Sunglasses rest on two nose pads, and each pad hangs in a small metal box. This part carries one box from the rim, and an optician bends it with pliers to suit the wearer's nose.

Datum: a point 0.5 mm behind the rim's back. Sizes lie in a plane turned 26 degrees outward from straight back and leaning 12 degrees with the rim, its top toward the nose.

- Rim: steel wire 2 mm deep, running down from the datum; the part is fixed for good to its back.
- Pad box: entered from above, through a 1.05 mm hole in a wall 0.7 mm thick. The inner side of that wall is 4.6 mm behind and 2.8 mm above the datum.
- Load: half the glasses' weight, 0.17 N, on the pad's face, which lies 4 mm to the nose side of the box's middle.
- It must keep the shape that the optician gives it.
- It is close to the skin, in sweat.
- Two per pair make 60,000 a year.

An optician has to bend this part and have it stay, which suits plain round wire in nickel silver. A diameter of 1 mm fits the box's hole. The weight alone hardly loads it: the pad's face lies √(4.6² + 4²) = 6.1 mm out from the foot, and 0.17 N × 6.1 mm on 0.098 mm³ is 11 MPa.

The wire starts with a straight foot of 2.5 mm along the rim, for the braze. Two opposite bends of 35 degrees step it 1 mm back from the rim. It then rises, turns over in a half circle of 1.8 mm radius and comes down into the box from above. The end stops level with the inside of the box's wall, so it does not crowd the pad's stem.

The loop leaves about 11 mm of wire free between the braze and the box, and gives the pliers somewhere to work for both height and spread. All bend radii exceed the wire's diameter, so a wire bender forms the part in one run.

Nickel silver gives off nickel in sweat, and many people are allergic to it. The brazed frame is plated and lacquered, and the lacquer must seal this wire all round. It must also not crack when the optician bends the wire, so it has to be a flexible lacquer, and the pliers need plastic jaws so as not to scratch it. Nickel release from bent arms is still to be tested, against the EU's limit of 0.5 µg/cm² a week.

The part in FreeCAD (millimetres):

```python
"""Pad arm."""

import math

import FreeCAD as App
import Part
from FreeCAD import Vector

WIRE_D = 1
WIRE_FOOT = 2.5
WIRE_BENDS = [(1.5, 35, 0.8), (1.5, -35, 2), (1.8, 180, 1.6)]  # radius, angle, straight after it


def polar(length, angle):
    """A step in the XZ plane, its angle in degrees from +X towards +Z."""
    a = math.radians(angle)
    return Vector(length * math.cos(a), 0, length * math.sin(a))


def goose_neck():
    """A foot along the rim, a step back, and a loop over to the pad box."""
    point = Vector(0, 0, 0)
    edges = [Part.LineSegment(Vector(0, 0, -WIRE_FOOT), point).toShape()]
    heading = 90
    for r, angle, length in WIRE_BENDS:
        half_chord = 2 * r * math.sin(math.radians(abs(angle) / 4))
        chord = 2 * r * math.sin(math.radians(abs(angle) / 2))
        middle = point + polar(half_chord, heading + angle / 4)
        end = point + polar(chord, heading + angle / 2)
        edges.append(Part.Arc(point, middle, end).toShape())
        heading += angle
        point = end + polar(length, heading)
        edges.append(Part.LineSegment(end, point).toShape())
    return Part.Wire(edges)


profile = Part.Wire([Part.makeCircle(WIRE_D / 2, Vector(0, 0, -WIRE_FOOT))])
arm = goose_neck().makePipeShell([profile], True, False, 1)

result = arm
Part.show(result)
```
